- Follows a slow plastic cam that steers a pool cleaner; the cam turns once in about two minutes.
- It turns on a fixed 5 mm plastic peg, 8.1 mm long, with a 9 mm shoulder at its root. That shoulder is the datum.
- The cam's edge runs from 0.2 to 6.7 mm off the shoulder. Its lobes have a radius of 38 mm, and the peg then stands 43 mm from the cam's axis.
- A fixed wall crosses the peg's free end 8.7 mm from the shoulder.
- Between the lobes the cam has recesses 5.25 mm deep. Springs press the peg's carriage toward the cam's axis; with no cam in the way, it stops 5.5 mm nearer than on a lobe.
- In assembly the peg's carriage is pushed in sideways, against springs, and the roller must climb on to the cam's edge.
- Load: about 40 N in normal running, 120 N if a wheel jams.
- Flooded with pool water and grit; never greased.
- Quantity: 60,000 a year.

Peg and cam settle the diameters: 43 − 38 leaves a radius of 5 mm, and the bore is 5.2 mm for free running in water. What remains is the width, the ends and the material.

The roller is 7.9 mm wide. It spans the cam's edge, and the fixed wall keeps it on the peg with 0.8 mm of end play, so it needs no clip or washer. The full width also spreads the load: 120/(5 × 7.9) = 3 MPa on the peg in the worst case, and 1 MPa in normal running.

Chamfers of 0.8 mm at both ends lead it on to the cam when the carriage is pushed in, but only where a recess faces it: there it has 5.5 − 5.25 = 0.25 mm to climb. At a lobe it would have 5.5 mm, and would butt against the cam's side, so the cam must be put in with the floor of a recess facing the roller. Once in mesh it is hard to turn by hand, as each turn of it takes 1037 turns of the turbine. Because the chamfers are alike, the roller can go on either way round.

It is moulded in acetal, which runs wet without grease and doesn't swell tight on the peg. The mould parts in the middle of the width.

The model, in OpenSCAD:

```openscad
// Cam roller. Its chamfers lead it on to the cam

$fn = 96;

PLAY = 0.2;  // on the diameter of a wet plain bearing
CAM_W = 6.5;
ROLLER_D = 10;
ROLLER_PEG_D = 5;
ROLLER_W = CAM_W + 1.4;
CHAMFER = 0.8;

bore = (ROLLER_PEG_D + PLAY) / 2;
r = ROLLER_D / 2;

rotate_extrude()
    polygon([
        [bore, 0],
        [r - CHAMFER, 0],
        [r, CHAMFER],
        [r, ROLLER_W - CHAMFER],
        [r - CHAMFER, ROLLER_W],
        [bore, ROLLER_W]
    ]);
```
